- Job: a beam across a patrol robot's welded steel base. Two of them carry the deck on which the whole upper body stands.
- Datum: the robot's centre plane, and the top edges of the two side plates.
- Below: side plates 4 mm thick, from 160 to 164 mm each side of centre. The beam is welded to them.
- Above: the deck's underside, 30 mm over the datum. It is held by M6 screws from above at ±55 and ±190 mm, with no access from below once welded.
- The front beam also carries a 4 mm steel lug under each end, from 213.5 to 217.5 mm out, for a suspension damper.
- Loads: 500 N up or down from the deck when the robot is pushed; 450 N upward at each lug on a hard bump.
- Room: 250 mm each side of centre.
- Spray from the wheels reaches it.
- 300 a year, all alike.

The deck level fixes the height at 30 mm, and the joint is welded, so I take 30 x 30 x 3 square tube in S235. It is sawn to length, drilled in a jig, and coated with the finished base. Open ends would let in the wheels' spray, and the coating does not reach far into the bore, which would rust. So push-in plastic caps for 30 x 30 x 3 tube close both ends after coating. Their heads, about 5 mm thick, end 229 mm from the robot's centre, within the 250 mm, and their plugs may reach 25 mm into the bore before they meet the outer rivet nuts.

Strength is no problem. 450 N at the lug, about 54 mm outside the plate's middle, makes 24 N m. Divided by the tube's 2,500 mm³ or so that is 10 MPa. The 3 mm wall is there for welding and to hold the deck screws' nuts.

Nobody can hold a nut inside a closed tube, so the four deck screws go into M6 blind rivet nuts. Their 9 mm holes pass through the top wall only. The 24 mm clear inside takes the nut's 14 mm length.

At 448 mm long, the tube runs 6.5 mm past each lug's outer face, which leaves a ledge for the weld. The rear tube has no lugs but is cut the same, so there is one part to stock.

The part in CadQuery (millimetres):

```python
"""Cross tube. The origin is in the tube's middle, 15 mm above the side plates' top edges; x runs across the robot, and z up."""

import cadquery as cq

TUBE = 30
TUBE_WALL = 3
TUBE_L = 448  # without the push-in caps that close both ends after coating
RIVET_NUT = (6, 9, 14)
DECK_HOLES = (55, 190)
SIDES = (1, -1)  # the robot's left, then its right

bore = (
    cq.Workplane("XY")
    .box(TUBE_L, TUBE - 2 * TUBE_WALL, TUBE - 2 * TUBE_WALL)
    .edges("|X")
    .fillet(1)
)

rivet_nut_holes = (
    cq.Workplane("XY")
    .pushPoints([(s * x, 0) for x in DECK_HOLES for s in SIDES])
    .circle(RIVET_NUT[1] / 2)
    .extrude(TUBE)
)

tube = (
    cq.Workplane("XY")
    .box(TUBE_L, TUBE, TUBE)
    .edges("|X")
    .fillet(4)
    .cut(bore)
    .cut(rivet_nut_holes)
)

result = tube
```
